- Structural top of a wooden tissue box: it closes the frame, keeps it square, and lets tissues out one at a time with the next one held upright.
- It lies on four walls, each 13 mm thick, that form a frame of 273 x 148 mm outside. All positions are from the frame's middle.
- Corner posts pass up through it and take 6.5 x 6.5 mm out of each corner of the frame.
- A carton of up to 243 x 118 mm sits centred below, 2 mm clear; packed tightly, it can press up with 10 N.
- Veneer will cover the upper face and the outer edges.
- Indoor use, dry winters and damp summers.
- Quantity: 500 a year.

A sheet without grain suits a piece that must hold a frame square through the seasons, so it is 3 mm MDF, glued and pinned to all four walls. The outline is the frame's, 273 x 148 mm, with a 6.5 mm square notch at each corner for the posts.

The slot is 200 x 21 mm, centred. It is meant to be narrow enough for its edges to hold the next tissue up, which a trial with real cartons has to confirm. Beside it, the panel reaches 50.5 mm inward from each long wall. Taken as a cantilever with half the 10 N spread over it, it sees (5 x 25) / (200 x 3² / 6) = 0.4 MPa, which is little for MDF.

All cuts go straight through, so a laser makes the piece in one go, slot first and outline last, and leaves the notches square. The burnt outer edges disappear under the veneer. The slot's edges stay bare and their soot would soil the tissues, so they are sanded clean and varnished.

CAD program (CadQuery, mm):

```python
"""Top panel."""

import cadquery as cq

CAVITY_L = 247  # takes flat tissue cartons up to 243 x 118 x 64
CAVITY_W = 122
WALL_T = 13
PANEL_T = 3
FACING_T = 1
BODY_L = CAVITY_L + 2 * WALL_T
BODY_W = CAVITY_W + 2 * WALL_T
SLOT_W = 21
SLOT_L = 200  # centred
STRIP = 7.5
REBATE = STRIP - FACING_T

panel = (
    cq.Workplane("XY")
    .rect(BODY_L, BODY_W)
    .rect(SLOT_L, SLOT_W)
    .extrude(PANEL_T)
)

# notches for the corner strips
notches = (
    cq.Workplane("XY")
    .rarray(BODY_L - REBATE, BODY_W - REBATE, 2, 2)
    .rect(REBATE, REBATE)
    .extrude(PANEL_T)
)

result = panel.cut(notches)
```
